Air leaves a 65 litre vacuum chamber through one short pipe stub in its back wall, on the way to a 40 m³/h pump. The wall is 6061 aluminium, 20 mm thick, with a 44.6 mm hole; on the inside a groove round the hole leaves a lip 2 mm thick for the joint. Measured from the wall's outer face, the stub must present a KF40 flange to ISO 2861 at 35 mm, square to the hole, where a centring ring and a hinged clamp join it to the pump line. The bore should be 38 mm or more throughout, and nothing may stand into the chamber. Inside there is 10 Pa with traces of oxygen plasma, outside there is room air. One per chamber makes 60 a year.

Every surface here is round about one axis, so the stub is turned from 60 mm bar. The wall is 6061 aluminium, and a stub of the same alloy can be welded straight to it.

The flange follows the standard: 55 mm across, with a 41.2 mm recess 2.5 mm deep for the centring ring, and a back that slopes at 15 degrees so that the clamp draws the joint together. The bore is 40 mm.

The tube is 44.5 mm outside, a close fit in the wall's hole, and its wall is 2.25 mm thick. That nearly matches the 2 mm lip beside it, so both edges melt evenly in the weld. Air pressure stresses it by only about 1 MPa, so the weld sets this thickness, not strength.

A collar 48.5 mm across stops against the wall's outer face. It puts the flange at 35 mm without measuring, and with an overall length of 55 mm the tube then ends flush inside the chamber.

The model, in OpenSCAD:

```openscad
// Pump port. The flange's face lies on z = 0 and the tube runs down from it; the wall's outer face is at z = -35.

$fn = 96;

WALL = 20;
KF = [55, 41.2, 44.5, 40];  // ISO 2861, size 40: outside, recess, tube, bore
KF_RIM = 3;
KF_RECESS = 2.5;
KF_SLOPE = tan(15);
PORT_L = 35;

neck = KF[2] / 2;

// Profile of an ISO 2861 flange with its face on y = 0 and its tube up to long.
module kf_flange(long) {
    outside = KF[0] / 2;
    recess = KF[1] / 2;
    clear = KF[3] / 2;
    polygon([
        [clear, KF_RECESS], [recess, KF_RECESS], [recess, 0], [outside, 0], [outside, KF_RIM],
        [neck, KF_RIM + KF_SLOPE * (outside - neck)], [neck, long], [clear, long]
    ]);
}

// Profile of the collar around the tube, rooted 1 mm deep in its wall.
module collar() {
    polygon([
        [neck - 1, -PORT_L], [neck + 2, -PORT_L], [neck + 2, 2 - PORT_L],
        [neck, 6 - PORT_L], [neck - 1, 6 - PORT_L]
    ]);
}

rotate_extrude()
    union() {
        mirror([0, 1]) kf_flange(PORT_L + WALL);
        collar();
    }
```
